A reception robot's head turns on an upright 20 mm shaft, and this part holds the shaft's two 6804 bearings (20 x 32 x 7 mm) on a 3.04 mm steel plate. Taking the plate's underside as zero, the lower bearing starts at 0.5 mm, where a gear hub meets it, and the upper one ends at 78 mm under the shaft's shoulder; the plate has a 37.2 mm hole on the axis and four 4.5 mm holes on a 49 mm circle, with screws coming from below. Above the plate a motor's flat side stands 30 mm from the axis, and the worst load is a 50 N push on the head 370 mm up; 60 a year are wanted, for indoor use.

With the bearings as far apart as shaft and gear allow, their centres are 70.5 mm apart. The 50 N push then loads them with about 210 and 260 N, little for a 6804.

The body is turned from 6061-T6 and bored from both ends. Seats of 31.98 mm grip the outer rings. The bore between them is 29 mm, which leaves each ring a 1.5 mm shoulder. The barrel is 40 mm outside, so 4 mm of wall stands round the upper bearing.

A 58 mm flange rests on top of the plate and clears the motor by 1 mm. It is 7 mm thick, enough for ten turns of M4, so the screws need no nuts. Below it a 37 mm spigot centres the housing in the plate and ends level with the lower bearing, 0.5 mm short of the underside.

The model, in CadQuery:

```python
"""Joint housing."""

import cadquery as cq

SHEET = 3.04
JOINT_BEARING = (20, 32, 7)
SEAT_FIT = 0.02
HOUSING_D, HOUSING_FLANGE, HOUSING_FLANGE_T, HOUSING_BORE, HOUSING_PCD = 40, 58, 7, 29, 49
HOUSING_START, HOUSING_END, SPIGOT_D = 0.5, 78, 37

plate = SHEET

_, seat, width = JOINT_BEARING
flange = cq.Workplane("XY", origin=(0, 0, plate))
start = cq.Workplane("XY", origin=(0, 0, HOUSING_START))
end = cq.Workplane("XY", origin=(0, 0, HOUSING_END))

housing = (
    flange.circle(HOUSING_D / 2).extrude(HOUSING_END - plate)
    .union(flange.circle(HOUSING_FLANGE / 2).extrude(HOUSING_FLANGE_T))
    .union(start.circle(SPIGOT_D / 2).extrude(plate - HOUSING_START))
    .cut(start.circle(HOUSING_BORE / 2).extrude(HOUSING_END - HOUSING_START))
    .cut(start.circle((seat - SEAT_FIT) / 2).extrude(width))
    .cut(end.circle((seat - SEAT_FIT) / 2).extrude(-width))
)
housing = housing.faces("<Z or >Z").edges().chamfer(0.5)
housing = housing.cut(
    flange.polarArray(HOUSING_PCD / 2, 45, 360, 4).circle(4 / 2).extrude(HOUSING_FLANGE_T)
)

result = housing
```
